- Needed: 50,000 a year, as the clear front of a toy aircraft's headlight.
- Datum: the ledge it sits on, z forward along the lamp's axis.
- The seat is a bore of 9.7 mm, 2 mm deep, in the aircraft's nose, and the lens is glued into it. Its ledge runs in to a central opening of 8.0 mm.
- A 5 mm lamp with a rounded tip comes through that opening and ends at z = 2.4. The lens must not touch it.
- In front there is free room to z = 8.
- No load beyond fingers and light knocks; 5 to 40 °C.
- The face must be clear, with no visible mark from its making.

The lamp reaches 2.4 mm past the ledge, so the lens has to be a hollow dome rather than a disc. Polycarbonate is clear and takes knocks without cracking. It is moulded in polished steel.

The rim is 9.6 mm across, 0.05 mm free all round in its bore, and 1.1 mm wide, so it stands on the ledge. A small lead-in at its foot guides it in. The crown rises to z = 4.4 and is 1.2 mm thick, which leaves 0.8 mm over the lamp's tip.

A gate on the face would show, and one under the rim could lift it off the ledge. I put a pad of 1.2 mm inside the rim, 3.3 mm from the axis. It ends 3.9 mm out, within the 4 mm radius of the opening, so a torn gate hangs in free air. It passes the lamp's side by 0.2 mm, so the lens goes in with the pad sideways, away from any droop of the lamp.

The part in FreeCAD (millimetres):

```python
"""Lens. Along +z from its seat in the nose."""

import math

import FreeCAD as App
import Part
from FreeCAD import Vector

LENS_D, LENS_SEAT, LENS_RISE = 9.6, 2, 2.4
LENS_RIM, GATE_PAD_AT, GATE_PAD_D = 1.1, 3.3, 1.2  # a pad inside the rim takes the gate, over the nose's open window

rim, inner = LENS_D / 2, LENS_D / 2 - LENS_RIM


def dome_arc(top, end):
    """Arc in the XZ plane from top, level on the z axis, down to end."""
    drop = top.z - end.z
    radius = (end.x**2 + drop**2) / (2 * drop)
    half = math.atan2(end.x, radius - drop) / 2
    middle = Vector(radius * math.sin(half), 0, top.z - radius * (1 - math.cos(half)))
    return Part.Arc(top, middle, end).toShape()


edge = [
    Vector(inner - 0.05, 0, LENS_SEAT - 0.4),
    Vector(inner, 0, 0),
    Vector(rim - 0.2, 0, 0),
    Vector(rim, 0, 0.3),
    Vector(rim, 0, LENS_SEAT),
]
crown = [Vector(0, 0, LENS_SEAT + LENS_RISE), Vector(0, 0, LENS_SEAT + LENS_RISE - 1.2)]
profile = Part.Wire(
    Part.makePolygon(edge).Edges
    + [
        dome_arc(crown[0], edge[-1]),
        Part.LineSegment(crown[0], crown[1]).toShape(),
        dome_arc(crown[1], edge[0]),
    ]
)
lens = Part.Face(profile).revolve(Vector(0, 0, 0), Vector(0, 0, 1), 360)

pad = Part.makeCone(GATE_PAD_D / 2, GATE_PAD_D / 2 + 0.1, LENS_SEAT + 0.5, Vector(GATE_PAD_AT, 0, 0))
lens = lens.fuse(pad).removeSplitter()

result = lens
Part.show(result)
```
